The user slides this handle sideways to lock and unlock an autoclave's lid. It sits on the end of a steel lever that shows through the front panel.

Datum: middle of the lever's end face, z outward, y up.
- From the face a tongue stands out, 10 wide, 5 thick, 20 long, with an M3 threaded hole through its thickness at z = 14. The lever behind is 22 wide.
- The lever swings ±12 degrees about a vertical axis 220 mm behind the datum.
- It moves in a recess 142 mm wide, with 18 mm of room above the datum and 23 below. The recess's curved floor lies 4.5 mm behind the datum.
- Push: 60 N sideways at most, bare or gloved fingers.
- It must come off for service, with no fastener visible from the front or above.
- The tongue gets warm; wiped with ethanol. 1,500 a year.

A coloured grip with a blind socket suits an injection moulding in ABS. The tongue's temperature still has to be measured, as ABS softens early.

A base 35 wide, 33 high and 10 thick hides the lever's end. At full swing its corner is about 65 mm from the middle, inside the recess's 71. On it stands an upright grip, 16 wide and 28 high at its foot, to 40 mm overall, which fingers can push from either side.

The socket is 10.6 x 5.6 mm and 21 deep, so the tongue slides in with 0.3 mm on each side at the mouth and carries the sideways push. One M3 screw from below holds the knob. Its head sits in a 6.4 mm recess, out of sight.

Solid, the grip would sink and warp, so pockets are cored from the back, up to 37 mm deep. The outer sides lean: 1.5 degrees on the base, 3.5 on the grip. The screw's hole runs across the mould's opening and needs one slide.

The model, in CadQuery:

```python
"""Knob. Slides onto the lever's tongue; a screw from below holds it."""

import cadquery as cq

ROOT_R = 1.25
RING_T = 5
TONGUE_W = 10
TONGUE_L = 20
KNOB_SCREW = (0, -4.6, 14)  # where its head bears, under the knob


def drafted(shape, start, end, angle):
    """A flat shape drawn from z = start to end, narrowing by angle."""
    return cq.Workplane("XY", origin=(0, 0, start)).placeSketch(shape).extrude(end - start, taper=angle)


def hollow(shape, start, end, angle, radius=ROOT_R):
    """The room of a drafted pocket, whose floor at z = end meets the walls with a radius."""
    return drafted(shape, start, end, angle).edges(">Z").fillet(radius)


def panel_shape(width, height, radius, centre=(0, 0)):
    return cq.Sketch().push([centre]).rect(width, height).reset().vertices().fillet(radius).reset()


knob = (
    drafted(panel_shape(35, 33, 3), 0, 10, 1.5)
    .union(drafted(panel_shape(16, 28, 3), 10, 40, 3.5))
    .edges(">Z")
    .fillet(1)
)
# the foot of the grip
knob = knob.edges(cq.selectors.BoxSelector((-9, -15, 9.5), (9, 15, 10.5), boundingbox=True)).fillet(ROOT_R)

for side in (-1, 1):
    knob = knob.cut(hollow(panel_shape(8, 28, 1.6, (side * 11, 0)), 0, 8, 2))
    knob = knob.cut(hollow(panel_shape(10, 7, 2.8, (0, side * 7.8)), 0, 37, 2))
    knob = knob.cut(hollow(panel_shape(11, 7, 1.6, (0, side * 10.5)), 0, 8, 2))

for width, depth in ((TONGUE_W + 0.6, TONGUE_L + 1), (TONGUE_W - 2, 37)):
    knob = knob.cut(cq.Workplane("XY").rect(width, RING_T + 0.6).extrude(depth, taper=0.5))

# the screw's hole upward into the socket, the way in for its head downward
knob = knob.cut(cq.Workplane("XZ", origin=KNOB_SCREW).circle(3.2 / 2).extrude(-3))
knob = knob.cut(cq.Workplane("XZ", origin=KNOB_SCREW).circle(6.4 / 2).extrude(10))

result = knob
```
